This wall closes the front of a peristaltic pump head and carries the front ends of its parts, with half of a 51 N hand push (estimate). Seen from the front, from the shaft axis, and measured ahead of the head's middle plane, they are a 19 x 5 mm bearing starting at 7.75 mm, a rotor 35.5 mm across ending at 7 mm, two M3-tapped 6 mm rods at (−36.5, −2) and (2, −29) ending at 7.25 mm, a 6 mm square bar at (40, −1.5) ending at 13.75 mm, with a cross hole at 9 mm, and a 3 mm pin at (39, −7.8) ending at 8 mm, whose trigger hangs to (44, −26); a cartridge swings past at 4 mm. Screws behind it at (±31.75, −12.7) are turned with a 2.5 mm key from the front, where a further head's adapter brings M4 screws at the same places and 4 mm pegs at (±18.5, 0), and 3,000 are needed a year. The rotor's 10 mm shaft ends at 13.5 mm, where a slot in it can drive the further head, and a 0.25 mm label lies flush in the wall's front, over the rods' screws.

Many seats at fixed positions suit a moulding, and PBT-GF30 keeps them stiff and stable. The wall is 9.5 mm thick to house bearing and rods. A solid block would sink as it cools, so it is cored from inside to a front skin of 2.25 to 2.5 mm with ribs about 2 mm thick.

The bearing seat is bored after moulding to 19.01 mm, so the outer ring slides in. It is 0.15 mm deeper than the bearing needs, which takes up tolerance. A 37 mm recess clears the rotor by about 0.7 mm, and the inner face stays 0.25 mm from the cartridge.

The rods sit 3 mm deep and are screwed from the front. The bar's notch is open at the right edge, so the bar goes in from the side. The lower right corner is cut away to let a finger reach the trigger.

Holes right through the wall take M4 inserts: the key passes through them, and the adapter's screws fit them. Two 4.2 mm holes take its pegs.

The model, in CadQuery:

```python
"""Front wall."""

import math
import cadquery as cq

DRAFT, RIB = 0.7, 2.5
M3_CLEAR = 3.4


def pair(x, *rest):
    return [(-x, *rest), (x, *rest)]


def slope(angle):
    return math.tan(math.radians(angle))


MOUNTS = pair(31.75, -12.7)
PEGS, PEG_D = pair(18.5, 0), 4
INSERT_D = 5
HEAD_DEPTH, HEAD_WALL = 27.5, 9.5
FACE = HEAD_DEPTH / 2
INNER = FACE - HEAD_WALL
HEAD_HALF = 43
WALL_OUTLINE = [(-HEAD_HALF, 26, 3), (-HEAD_HALF, -35.5, 4), (8, -35.5, 3), (8, -24.5, 2), (27, -24.5, 1), (HEAD_HALF, -8, 1), (HEAD_HALF, 26, 5)]
LABEL_OUTLINE = [(-40, 23, 0.6), (-40, -32.5, 1.5), (5.7, -32.5, 0.6), (5.7, -22, 3), (18, -22, 0.6), (33.8, -5, 0.6), (33.8, 4, 0.6), (39.5, 4, 0.6), (39.5, 23, 2)]
LABEL_T = 0.25
LABEL_RINGS = [((0, 0), 24), (PEGS[0], 7), (PEGS[1], 7), (MOUNTS[0], 8)]
BAR = 6
BAR_AT = (40, -1.5)
BAR_SCREW_Z = 9
BAR_PILOT = 2
BAR_PILOT_L = 9.5
HOOK, SPACER_AT, ROD_D, ROD_L = (-36.5, -2), (2, -29), 6, 14.5
ROD_SCREW_Z = 10.5
BEARING_D, BEARING_W, BEARING_Z = 19, 5, 7.75  # 6800
ROLLER_CIRCLE = 14
DISC_D = 34
BUSH_FLANGE = 7.5
ROTOR_ROOM = ROLLER_CIRCLE + BUSH_FLANGE / 2 + 0.6
SLIP = 0.12
EDGE = 0.3
BEARING_BORE = BEARING_D + 0.01
BEARING_SEAT, BEARING_LEAD = BEARING_Z + BEARING_W + 0.15, 0.5  # the seat's spare depth takes up tolerance
TRIGGER_AT = (39, -7.8)
TRIGGER_PIN = 3
TRIGGER_PIN_L = 16


def outline(corners):
    """A closed wire from corners (x, y, radius)."""
    wire = cq.Wire.makePolygon([cq.Vector(x, y, 0) for x, y, _ in corners], close=True)
    for x, y, r in corners:
        corner = min(wire.Vertices(), key=lambda v: (v.Center() - cq.Vector(x, y, 0)).Length)
        wire = wire.fillet2D(r, [corner])
    return wire


def bar_seat():
    """The notch for the latch bar, with the pilot for its screw."""
    x, y = HEAD_HALF - BAR, BAR_AT[1]
    pilot = cq.Solid.makeCone(
        BAR_PILOT / 2 - 0.05,
        BAR_PILOT / 2 + 0.05,
        BAR_PILOT_L,
        cq.Vector(x - BAR_PILOT_L, y, BAR_SCREW_Z),
        cq.Vector(1, 0, 0),
    )
    return (
        cq.Workplane("XY", origin=(x, y, INNER))
        .box(HEAD_HALF, BAR + SLIP, HEAD_WALL, centered=(False, True, False))
        .union(cq.Workplane(obj=pilot))
    )


def wall_blank():
    """The wall with its notch, seats and rod screw holes, before it is cored."""
    rotor_room = (
        cq.Workplane("XZ")
        .polyline([
            (0, 0),
            (ROTOR_ROOM + 0.3, 0),
            (ROTOR_ROOM, BEARING_Z),
            (BEARING_BORE / 2 + EDGE, BEARING_Z),
            (BEARING_BORE / 2, BEARING_Z + BEARING_LEAD),
            (BEARING_BORE / 2, BEARING_SEAT),
            (BEARING_D / 2 - 1, BEARING_SEAT),
            (BEARING_D / 2 - 1, FACE),
            (0, FACE),
        ])
        .close()
        .revolve(360, (0, 0, 0), (0, 1, 0))
    )
    rods = cq.Workplane("XY").pushPoints([HOOK, SPACER_AT]).circle((ROD_D + SLIP) / 2).extrude(ROD_L / 2)
    trigger_pin = (
        cq.Workplane("XY")
        .pushPoints([TRIGGER_AT])
        .circle((TRIGGER_PIN + SLIP) / 2)
        .extrude((TRIGGER_PIN_L + 0.6) / 2)
    )
    return (
        cq.Workplane("XY")
        .add(outline(WALL_OUTLINE))
        .toPending()
        .extrude(HEAD_WALL, taper=DRAFT)
        .translate((0, 0, INNER))
        .faces(">Z")
        .edges()
        .fillet(0.7)
        .cut(bar_seat())
        .cut(rotor_room)
        .cut(rods)
        .cut(trigger_pin)
        .faces(">Z")
        .workplane(origin=(0, 0, FACE))
        .pushPoints([HOOK, SPACER_AT])
        .cboreHole(M3_CLEAR, 6, FACE - ROD_SCREW_Z)
    )


def wall_pockets():
    """Coring between the ribs and bosses of a wall: round the rotor, and over it.."""
    corners = [cq.Vector(x, y, 0) for x, y, _ in WALL_OUTLINE]
    inset = cq.Wire.makePolygon(corners, close=True).offset2D(-RIB, "intersection")[0]
    bridge = ((HOOK[0] + MOUNTS[0][0]) / 2, (HOOK[1] + MOUNTS[0][1]) / 2)
    outer = (
        cq.Sketch()
        .face(inset)
        .circle(ROTOR_ROOM + RIB, mode="s")
        .push(MOUNTS)
        .circle(11.5 / 2, mode="s")
        .reset()
        .push([HOOK, SPACER_AT])
        .circle(10 / 2, mode="s")
        .reset()
        .push([*PEGS, TRIGGER_AT])
        .circle(8 / 2, mode="s")
        .reset()
        .push([bridge])
        .circle(2.5, mode="s")
        .reset()
        .push([(HEAD_HALF, BAR_AT[1])])
        .rect(2 * HEAD_HALF, 5, mode="s")
        .rect(2 * BAR + 4, BAR + 4, mode="s")
        .reset()
    )
    for angle in (32, 90, 148, 200, 225):
        middle = (30 * math.cos(math.radians(angle)), 30 * math.sin(math.radians(angle)))
        outer = outer.push([middle]).rect(60, 1.8, angle=angle, mode="s").reset()
    outer = outer.clean()
    inner = (
        cq.Sketch()
        .circle(DISC_D / 2 - 1.5)
        .circle(BEARING_D / 2 + RIB, mode="s")
        .rect(DISC_D, 2, mode="s")
        .rect(2, DISC_D, mode="s")
        .clean()
    )
    faces = [f for f in outer if f.Area() > 15] + list(inner)
    return cq.Workplane("XY").add(faces).extrude(HEAD_WALL - RIB, taper=1).translate((0, 0, INNER))


def label_recess(grow):
    label = cq.Workplane("XY").add(outline(LABEL_OUTLINE).offset2D(grow)).toPending()
    for place, d in LABEL_RINGS:
        label = label.moveTo(*place).circle(d / 2 - grow)
    return label.extrude(LABEL_T).translate((0, 0, FACE - LABEL_T))


wall = wall_blank().cut(wall_pockets()).cut(label_recess(0.25))

# a hex key reaches the mounting screws through the inserts
for x, y in MOUNTS:
    bore = cq.Solid.makeCone(
        INSERT_D / 2 - HEAD_WALL * slope(0.55), INSERT_D / 2, HEAD_WALL, cq.Vector(x, y, INNER), cq.Vector(0, 0, 1)
    )
    wall = wall.cut(cq.Workplane(obj=bore))

pegs = cq.Workplane("XY", origin=(0, 0, FACE)).pushPoints(PEGS).circle(PEG_D / 2 + 0.1).extrude(-4.2)
result = wall.cut(pegs)
```
